Under the lifting plate of an AGV hangs a photoelectric sensor that detects the rack, together with the M12 coupler for its cable; design the bracket for both, five a year. Take the plate's underside as height zero. Two M4 threads in it are 89 mm apart, on a line 15 mm behind the sensor's mounting face. The sensor is 25 mm wide and 12 mm deep, its body reaches from 3 to 29 mm below the plate, and it is held by two M3 x 16 screws, 16 mm apart and 10 mm below the plate. It looks up through a hole in the plate whose centre is 83 mm from the first thread and 6 mm in front of the mounting face. The coupler has a 17 mm flange in front and a nut behind. A fixed deck lies 34 mm below the plate when it is down, and the plate can overrun by 2 mm. Load is the parts' own weight.

With 34 mm to the deck and 2 mm of overrun, height is the scarce dimension. An angle bent from 3 mm DC01 steel fits: a flange against the plate, and a web that hangs 29 mm down, level with the sensor's underside, so that both still clear the deck by 3 mm at the overrun.

The coupler sets that depth. Its 12.3 mm hole lies 19 mm down, so the 17 mm flange ends at 27.5 mm, inside the web's edge, and the nut behind stays clear of the bend.

The sensor's screws pass through its 12 mm body and thread straight into the web. Three millimetres give M3 six turns, so no nuts are needed in a place that is hard to reach. Beyond the coupler the web is cut back to 16 mm deep.

The flange is 23 mm wide, with two clearance holes for M4 under the plate's threads. The rail is 126 mm long, which puts sensor and coupler side by side.

The model, in build123d:

```python
"""Sensor rail. Hangs under the load plate with the load sensor and its coupler."""

from build123d import *

SENSOR_RAIL_L = 126
SENSOR_RAIL_H = 29
LOAD_SENSOR_X = 98
COUPLER_X = 58
TAPPED_T = 3
CLEAR = {3: 3.4, 4: 4.5, 5: 5.5, 6: 6.6, 8: 9, 10: 11}
DOWN = (0, 0, -1)
RIGHT = (1, 0, 0)
BACK = (0, 1, 0)
SIDES = (1, -1)
UNDER = (Align.CENTER, Align.CENTER, Align.MAX)


def seat(at, way=DOWN):
    """The place of a screw or hole that enters at a point and runs that way."""
    return Plane(at, z_dir=-Vector(way)).location


def seats(points, z, way=DOWN):
    return [seat((x, y, z), way) for x, y in points]


RAIL_HOLES, SENSOR_HOLES, COUPLER_DROP = [(x, 15) for x in (15, SENSOR_RAIL_L - 22)], [(LOAD_SENSOR_X + s * 8, -10) for s in SIDES], 19


def holes(places, d, depth):
    with Locations(*places):
        Cylinder(d / 2, depth, align=UNDER, mode=Mode.SUBTRACT)


def cleared(places, size, depth):
    holes(places, CLEAR[size], depth)


def bent(plane, thickness, radius, *line):
    """The section of a sheet whose middle follows the line round square bends."""
    points = [Vector(p) for p in line]
    ways = [(b - a).normalized() for a, b in zip(points, points[1:])]
    across = [Vector(-w.Y, w.X) * (thickness / 2) for w in ways]
    shifts = [across[0], *(a + b for a, b in zip(across, across[1:])), across[-1]]
    with BuildSketch(plane) as section:
        Polygon(*(p + s for p, s in zip(points, shifts)), *(p - s for p, s in zip(points[::-1], shifts[::-1])), align=None)
        for point, shift, a, b in zip(points[1:], shifts[1:], ways, ways[1:]):
            inward = shift * a.cross(b).Z
            for corner, r in ((point + inward, radius), (point - inward, radius + thickness)):
                fillet(section.vertices().sort_by_distance(corner)[0], r)
    return section.sketch


with BuildPart() as rail:
    extrude(bent(Plane.YZ, TAPPED_T, TAPPED_T, (23, -TAPPED_T / 2), (TAPPED_T / 2, -TAPPED_T / 2), (TAPPED_T / 2, -SENSOR_RAIL_H)), SENSOR_RAIL_L, dir=RIGHT)
    with Locations((SENSOR_RAIL_L, 0, -16)):
        Box(2 * (SENSOR_RAIL_L - COUPLER_X - 14), 10, 20, align=UNDER, mode=Mode.SUBTRACT)
    cleared(seats(RAIL_HOLES, 0), 4, TAPPED_T)
    holes([seat((x, 0, z), BACK) for x, z in SENSOR_HOLES], 3, TAPPED_T)
    holes([seat((COUPLER_X, 0, -COUPLER_DROP), BACK)], 12.3, TAPPED_T)

result = rail.part
```
